- Holds one objective lens of a two-channel stereo microscope and sets that channel's focus by being screwed up or down.
- Lens: 15 mm in diameter, 2.8 mm thick at the rim, flat face toward the sample. It is shifted by up to 0.25 mm to centre it, then cemented.
- Mount: a 5 mm thick plate with two M18 x 0.75 through holes, each leaning 5°. Their axes are 20.1 mm apart at the plate's lower face. Thread locker keeps the cell from turning once it is focused.
- Access for adjustment is from below only, through a 48 mm opening whose rim lies 5 mm below that face.
- Above the plate the beam continues through a 15 mm hole, which the cell cannot enter.
- No load but the lens. Stray reflections would spoil contrast.
- Indoors, 5 to 40 °C; ethanol is used nearby.
- Two in each microscope, 4,000 a year.

Focusing by thread makes the cell a short screw with a lens in it. It is a ring 4.5 mm long, threaded M18 x 0.75 over its full length, so one turn shifts the lens by 0.75 mm.

It is turned from aluminium 6061-T6. The black anodised surface keeps light from glancing off the bore.

The lens rests on a shoulder 1.5 mm thick with a 14 mm opening, which covers only 0.5 mm of its rim. Above the shoulder the pocket is 15.5 mm wide and 3 mm deep. That leaves 0.25 mm all round for centring before the cement sets, and the lens's whole rim lies inside.

Two holes, 1 mm wide and 1 mm deep, take a pin key from below. They sit in the shoulder's face, where the ring is 2 mm wide; beside the lens only 1.25 mm is left, thread included. With no flange beyond the thread, neighbouring cells stay about 2 mm apart.

The model, in CadQuery:

```python
"""Objective cell."""

import cadquery as cq

SIDES = (1, -1)  # right, left

OBJECTIVE_D = 15
OBJECTIVE_THREAD = 18
CELL_LIP = 1.5
CELL_H = 3
CENTRING_PLAY = 0.5  # a lens is centred on its shoulder before the cement sets
EDGE = 0.15

thread = OBJECTIVE_THREAD
d = OBJECTIVE_D

# The lip, with the wider lens seat above it
cell = (
    cq.Workplane("XY", origin=(0, 0, -CELL_LIP))
    .circle(thread / 2)
    .circle((d - 1) / 2)
    .extrude(CELL_LIP)
    .faces(">Z")
    .workplane()
    .circle(thread / 2)
    .circle((d + CENTRING_PLAY) / 2)
    .extrude(CELL_H)
)

# Every rim but the inner corner of the seat
cell = (
    cell.edges("%CIRCLE")
    .filter(lambda e: abs(e.Center().z) > 0.1 or e.radius() < d / 2)
    .chamfer(EDGE)
)

# Two blind key holes in the underside
cell = (
    cell.faces("<Z")
    .workplane(origin=(0, 0, -CELL_LIP))
    .pushPoints([(s * (thread + d - 1.6) / 4, 0) for s in SIDES])
    .hole(1, 1)
)

result = cell
```
